Background: near each end of a crane carriage's base, a light 40 × 40 × 4 mm steel angle runs across between the side beams, 1,230 mm long. It needs holding sideways from the end tie of the frame, an S355 tube with a 4 mm wall, 160 mm high.

What the part must do:
- Bridge the 174 mm between the angle's upright leg and the tie's wall, which are parallel.
- Fit under the angle's level leg, whose underside is 4 mm below the tie's top.
- Carry a fitter's weight, 1 kN, at the angle's end, even if the angle gives no support.
- Leave at least 300 mm free between the pair, which stand 370 mm apart on centres, for an electrical box.
- Suit a frame that is a painted weldment. 160 a year.

Only a straight member between two parallel faces is needed, so I use a length of rectangular tube, sawn square at 174 mm, with no holes. It is S355, like the tie it is welded to.

The section is 40 × 80 × 3 mm, standing upright. At 40 mm wide, a pair on 370 mm centres leaves 330 mm between them for the box. The 80 mm height gives a deep weld on the tie, where the bending is greatest.

With 1 kN at the far end and no help from the angle, the stress at the tie is 1,000 × 174 / 13,060 = 13 MPa, with the tube's rounded corners allowed for. Strength therefore does not set the size. A 3 mm wall is close to the 4 mm of its neighbours, which makes the welds easy to balance.

CAD program (FreeCAD, mm):

```python
"""Strut."""

import math

import FreeCAD as App
import Part
from FreeCAD import Vector

BASE_L = 3200
UPRIGHT_T = 90
OUTER_X = BASE_L / 2
INNER_X = OUTER_X - UPRIGHT_T
CROSS_X = 1332
CROSS_T = 4
STRUT_W = 40
STRUT_H = 80
STRUT_WALL = 3


def rounded_rectangle(w, h, r):
    """A face in the YZ plane, centred on the origin."""
    y, z = w / 2, h / 2
    d = r * (1 - math.sqrt(0.5))
    # start, middle and end of each corner arc, counterclockwise
    corners = [
        [Vector(0, y, z - r), Vector(0, y - d, z - d), Vector(0, y - r, z)],
        [Vector(0, -y + r, z), Vector(0, -y + d, z - d), Vector(0, -y, z - r)],
        [Vector(0, -y, -z + r), Vector(0, -y + d, -z + d), Vector(0, -y + r, -z)],
        [Vector(0, y - r, -z), Vector(0, y - d, -z + d), Vector(0, y, -z + r)],
    ]
    edges = []
    for i, corner in enumerate(corners):
        following = corners[(i + 1) % 4]
        edges.append(Part.Arc(*corner).toShape())
        edges.append(Part.LineSegment(corner[2], following[0]).toShape())
    return Part.Face(Part.Wire(edges))


def tube(w, h, wall, r):
    """The section of a rectangular tube."""
    outer = rounded_rectangle(w, h, r)
    inner = rounded_rectangle(w - 2 * wall, h - 2 * wall, r - wall)
    return outer.cut(inner).Faces[0]


STRUT_L = INNER_X - CROSS_X - CROSS_T

strut = tube(STRUT_W, STRUT_H, STRUT_WALL, 2 * STRUT_WALL).extrude(Vector(STRUT_L, 0, 0))

result = strut
Part.show(result)
```
